A steel flywheel, 60 mm across and 4 mm thick, must run true on a motor shaft at up to 3,000 rpm, with reversing torque up to 0.04 N m. Please design the hub between them, 200 a year.

Datum: the flywheel's front face, with z pointing to the shaft's free end. The shaft is 6 mm across and ends at z 3.5. From z -9.5 it has a flat, 2.5 mm from its axis. Heads of the motor's screws reach to z -9.1, on a 28 mm circle.

The flywheel has a 10 mm bore and four 3.4 mm holes on a 16 mm circle. Its screws are M3 × 10, put in from the free end. The hub must come off the shaft with a hex key; access is from the side at z -4.

Running true decides the process. Spigot, seat and reamed bore are turned in one chucking, from 6061 aluminium, which is light on the motor's shaft and takes threads.

The spigot is 9.97 mm across, for 0.03 mm of play in the flywheel. It is 3.5 mm long, so it stays below the flywheel's far face and ends level with the shaft.

The body is 22 mm across, which leaves 1.5 mm outside the M3 threads. It is 8 mm long: the flywheel screws reach 6 mm into it, and 1.1 mm stays free to the motor's screw heads.

One M3 set screw at z -4 bears on the shaft's flat. At 0.04 N m the flat carries the torque, so the drive does not rest on friction alone. The four threads are turned 45° from the set screw, which keeps the holes apart.

The model, in CadQuery:

```python
"""Flywheel hub. Origin: the face that the flywheel seats on."""

import cadquery as cq

SHAFT_D = 6
HUB_D, HUB_L, HUB_BORE, HUB_PCD, SPIGOT_D, SPIGOT_L, SPIGOT_PLAY = 22, 8, SHAFT_D, 16, 10, 3.5, 0.03
EDGE = 0.3  # chamfer on turned edges


def turned(*profile):
    """A half section (radius, z), revolved about z."""
    return cq.Workplane("XZ").polyline(profile).close().revolve(360, (0, 0, 0), (0, 1, 0))


r, spigot, bore = HUB_D / 2, (SPIGOT_D - SPIGOT_PLAY) / 2, HUB_BORE / 2
hub = turned((bore + EDGE, -HUB_L), (r - EDGE, -HUB_L), (r, EDGE - HUB_L), (r, -EDGE), (r - EDGE, 0), (spigot, 0), (spigot, SPIGOT_L - EDGE),
             (spigot - EDGE, SPIGOT_L), (bore, SPIGOT_L), (bore, EDGE - HUB_L))
hub = (
    hub.copyWorkplane(cq.Workplane("XY"))
    .polarArray(HUB_PCD / 2, 45, 360, 4)  # M3
    .hole(3, HUB_L)
    .copyWorkplane(cq.Workplane("YZ", origin=(r, 0, 0)))
    .pushPoints([(0, -HUB_L / 2)])  # M3 set screw, on the shaft's flat
    .hole(3, r)
)

result = hub
```
